- Links the wall pivot to the elbow of a folding TV mount; two work as a pair, one above the other. The upper one stands as given here, and the lower one is the same part upside down.
- Datum: the lower end of the wall sleeve, and the line between the two pivots.
- Pivots 340 mm apart. Both sleeves are 19 mm steel tube. The wall sleeve runs from 0 to 66 mm in height, the elbow sleeve from -11 to 44.
- Folded, the arm lies along a plate whose face is 10.5 mm from the wall pivot's axis.
- A clip-on cable cover has a peg, 1.1 x 1.2 mm, that enters the top of the arm 6.2 to 7.4 mm to one side of the line. It lies 8.5 mm from mid-length, toward the wall in one arm of the pair and toward the elbow in the other.
- Loads: 2 kN along the arm; 80 N m of twist with the elbow square.
- 60,000 a year, low cost.

Twist calls for a closed section, and cost for a stock one: rectangular steel tube, S355, 38 x 19 x 1.5 mm. The 80 N m makes a shear stress of about 42 MPa, and 2 kN along the arm only 13 MPa.

The sleeves share 44 mm of height. A 38 mm tube in the middle of it leaves 3 mm of sleeve at the tightest edges for the weld. The 19 mm width clears the plate by 1 mm when folded.

The tube is sawn to 332 mm and each end is notched to the sleeve's 19 mm circle. It stops 4 mm short of each pivot axis, where the tips are still 0.9 mm thick. Cut up to the axis, they would run out to a feather edge and burn away in welding.

Two 4 mm holes in the top let gas out of the closed tube during welding. They lie 8.5 mm each side of the middle, so the peg finds one in either arm.

The part in FreeCAD (millimetres):

```python
"""Inner arm. The origin is the middle of the tube, 22 mm above the lower end of the wall sleeve; the wall end is at -X."""

import FreeCAD as App
import Part
from FreeCAD import Vector

ARM_H, ARM_W, TUBE_WALL, TUBE_R = 38, 19, 1.5, 1.6
INNER_L = 340
ARM_SETBACK = 4
VENT_D, VENT_PITCH, VENT_Y = 4, 17, 5.8  # they vent the welded tube, and one takes the cable cover's peg
SLEEVE_D = 19
SIDES = (1, -1)


def rounded_bar(w, h, length, radius):
    bar = Part.makeBox(length, w, h, Vector(-length / 2, -w / 2, -h / 2))
    long_edges = [e for e in bar.Edges if abs(e.tangentAt(e.FirstParameter).x) > 0.99]
    return bar.makeFillet(radius, long_edges)


def tube(w, h, length):
    bore = rounded_bar(w - 2 * TUBE_WALL, h - 2 * TUBE_WALL, length, TUBE_R - TUBE_WALL)
    return rounded_bar(w, h, length, TUBE_R).cut(bore)


centres = INNER_L

sleeves = [
    Part.makeCylinder(SLEEVE_D / 2, 2 * ARM_H, Vector(side * centres / 2, 0, -ARM_H))
    for side in SIDES
]
vents = [
    Part.makeCylinder(VENT_D / 2, ARM_H, Vector(side * VENT_PITCH / 2, VENT_Y, 0))
    for side in SIDES
]

result = tube(ARM_W, ARM_H, centres - 2 * ARM_SETBACK).cut(sleeves + vents).removeSplitter()
Part.show(result)
```
